A moored buoy has a steel deck flange, 1000 mm across and 6 mm thick, and needs a support under it for a two-part rubber bumper whose flat back stands at radius 500 mm, from the flange's top to 50 mm below. Fourteen M8 bolts come in radially, 25 mm below the flange's top, at 0, ±27.5, ±55 and ±82.5° from both the 0° and 180° directions; the hull's shell lies inside at radius 455 mm. At 90° and 270° the bumper leaves a 5° gap, where a lifting sling under 2400 N turns by 25° round the support's lower edge and must not be cut; 100 a year are needed, for salt water.

The sling decides the stock. Turning 2400 N by 25° presses about 2 x 2400 x sin 12.5° = 1.04 kN on the lower edge, and a sheared strip would have to be dressed in both gaps before a sling could touch it. Round-edged flat bar in 316, 45 x 5 mm with edges of R2.4, comes without that sharp corner. The radius alone doesn't make the edge safe, though: riggers count an edge as sharp while its radius is less than the sling's thickness, and a web sling is about 3 mm thick or more. I therefore specify a cut-resistant sleeve on each sling, 150 mm long and at most 40 mm wide when flat, since the bumper's gap is 2 x 500 x sin 2.5° = 43.6 mm at the band. The sleeve also covers the upper edge of the dome's clamping ring, 73 mm above the band's lower edge, which the sling crosses next and which is only R3. The lifting instructions must have the sleeve set over both edges before the buoy is lifted.

I roll it to a hoop with its outside at radius 500, flush with the flange and flat against the bumper. The butt weld goes between two bolts, away from the slings, and is ground flush for the rubber. The rounded upper edge makes the groove for the weld to the flange. The lower edge ends 51 mm under the flange's top, 1 mm below the bumper. Fourteen 9 mm holes, drilled after rolling, sit 19 mm below the band's upper edge, on the bumper's middle line.

CAD program (build123d, mm):

```python
"""Rim band, drawn upright; z = 0 is its upper edge, at the flange's underside, 6 mm below the flange's top."""

from build123d import *

FLANGE_R = 500
FLANGE_T = 6
BAND_T, BAND_H, BAND_EDGE = 5, 45, 2.4  # round-edged flat bar behind the bumper; its upper edge is the weld's groove, and slings turn round the lower one in sleeves
BUMPER_H = 50
BUMPER_BOLTS = 7
BUMPER_PITCH = 27.5
BUMPER_Z = -BUMPER_H / 2
M8_CLEAR = 9


def on_hull(angle, latitude, radius):
    """A frame that far from the hull's centre, with z pointing outward and x along the parallel."""
    return Rot(0, 0, angle) * Rot(0, 90 - latitude, 0) * Pos(0, 0, radius) * Rot(0, 0, 90)


BOLT_ANGLES = [BUMPER_PITCH * (k - (BUMPER_BOLTS - 1) / 2) for k in range(BUMPER_BOLTS)]
RIM_BOLTS = [half + angle for half in (0, 180) for angle in BOLT_ANGLES]

with BuildPart() as band:
    with BuildSketch(Plane.XZ), Locations((FLANGE_R, 0)):
        RectangleRounded(BAND_T, BAND_H, BAND_EDGE, align=Align.MAX)
    revolve(axis=Axis.Z)
    with Locations(*(Pos(0, 0, BUMPER_Z + FLANGE_T) * on_hull(a, 0, FLANGE_R) for a in RIM_BOLTS)):
        Hole(M8_CLEAR / 2, 2 * BAND_T)

result = band.part
```
